- Job: the right-hand side plate of a robot arm's elbow. It ties the forearm's bulkhead to the elbow pin and to the pin of the push rod that bends the arm.
- Datum: elbow axis; s along the forearm, n above it. The plate's inner face lies 35.5 mm from the arm's mid-plane.
- Elbow pin: a 12 mm stub at (0, 0), with an M6 thread in its end.
- Push rod's pin: 10 mm shoulder with an M8 thread beyond it, at s = -71.3, n = -10.0. The shoulder's end reaches 2.5 mm past the inner face.
- Bulkhead: aluminium, with a flat edge 12.7 mm thick, centred on s = 21.65, from n = 18 to 92.
- A cover's inner wall lies 42.3 mm from the mid-plane; above n = 72 it curves in, to 42.09 mm at n = 76. The cover's lower edge rises from n = 9 at s = -80 to n = 37 at s = 28.
- Peak load: 0.8 kN at the push rod's pin, which turns the plate with 27 N m about the elbow.
- Outdoors; one a year.

Three joints in one plane suggest a flat plate. I laser-cut it from 6.35 mm 6061-T6; its outer face then stands 0.45 mm clear of the cover, and 0.24 mm at the top edge, where the cover curves in.

That small gap rules out screw heads beside the bulkhead. Three M4 countersunk screws at n = 33, 44 and 55 lie flush and pull the plate on. Two 6 mm dowels at n = 24 and 70 carry the moment: 27 N m over 46 mm is 0.6 kN each. Their holes are reamed through plate and bulkhead together.

The push rod's pin gets a 10 mm seat, bored 2.5 mm deep from the inner face, and an 8.1 mm hole for its thread. The pin's shoulder is thus borne in the plate and a nut clamps it from outside. The nut is thread-locked and tightened to 8 N m only: that puts some 5 kN on the 27 mm² ring between seat and thread hole, or 185 MPa, where the usual 25 N m would crush the aluminium. At 0.8 kN the seat sees 800 / (10 × 2.5) = 32 MPa.

The elbow pin's stub sits in a 12 mm hole, clear of the cover, so an ordinary M6 screw holds it, over a wide washer of 18 mm. A plain M6 washer is 12 mm across and would slip into the hole. The laser leaves this hole and the dowels' 0.3 mm undersize for the reamer.

The six 3.5 mm holes round the elbow pin take no fastener, and can be left out.

The model, in CadQuery:

```python
"""Right elbow plate."""

from math import cos, radians, sin
import cadquery as cq


def sind(angle):
    return sin(radians(angle))


def cosd(angle):
    return cos(radians(angle))


def polar(radius, angle, centre=(0, 0)):
    return (centre[0] + radius * cosd(angle), centre[1] + radius * sind(angle))


def bolt_circle(count, diameter, start=0):
    return [polar(diameter / 2, start + 360 * k / count) for k in range(count)]


def grid(xs, ys):
    return [(x, y) for x in xs for y in ys]


PLATE_6 = 6.35
PLATE_13 = 12.7
CLEAR = {2: 2.4, 3: 3.4, 4: 4.5, 5: 5.5, 6: 6.6, 8: 9.0, 10: 10.5}
CENTRE = [(0, 0)]
FORE_DIP = 50
CRANK_L = 72
CRANK_LEAN = 48
ELBOW_STUB = 12
ROD_PIN = 10
TAIL_PIN_IN = 2.5
TAIL_ANGLE = CRANK_LEAN + FORE_DIP - 90
TAIL = (-CRANK_L * cosd(TAIL_ANGLE), -CRANK_L * sind(TAIL_ANGLE))
BULKHEAD_S = 28
BULKHEAD_SCREWS = (33, 44, 55)
BULKHEAD_DOWELS = (24, 70)


def outline(*corners):
    """A polygon through the corners (x, y), counter-clockwise. A third figure rounds that corner."""
    shape = cq.Wire.makePolygon([cq.Vector(c[0], c[1], 0) for c in corners], close=True)
    for x, y, *radius in corners:
        if radius:
            corner = cq.Vector(x, y, 0)
            nearest = min(shape.Vertices(), key=lambda v: (v.Center() - corner).Length)
            shape = shape.fillet2D(radius[0], [nearest])
    return shape


BULKHEAD_HOLES, BULKHEAD_PINS = (grid([BULKHEAD_S - PLATE_13 / 2], heights) for heights in (BULKHEAD_SCREWS, BULKHEAD_DOWELS))


def elbow_plate(tail_hole):
    """Read in (along the forearm, above it); the countersinks are in the top face."""
    profile = outline((-20, -28, 30), (BULKHEAD_S + 2, -28, 8), (BULKHEAD_S + 2, 10), (BULKHEAD_S, 14), (BULKHEAD_S, 76, 1), (6, 76, 6), (-46, 4, 10),
                      (TAIL[0] - 13, TAIL[1] + 13, 11), (TAIL[0] - 13, TAIL[1] - 12, 11))
    return (
        cq.Workplane("XY")
        .add(profile)
        .toPending()
        .extrude(PLATE_6)
        .faces(">Z")
        .workplane(origin=(0, 0, 0))
        .pushPoints(CENTRE)
        .hole(ELBOW_STUB)
        .pushPoints([TAIL])
        .hole(tail_hole)
        .pushPoints(BULKHEAD_PINS)
        .hole(5.98)
        .pushPoints(bolt_circle(6, 42, 30))
        .hole(3.5)
        # ISO 10642 countersunk screws
        .pushPoints(BULKHEAD_HOLES)
        .cskHole(CLEAR[4], 2 * 1.12 * 4, 90)
    )


# the far end of the push rod's pin
pin_end = cq.Workplane("XY").center(*TAIL).circle(ROD_PIN / 2).extrude(TAIL_PIN_IN)

result = elbow_plate(8.1).cut(pin_end)
```
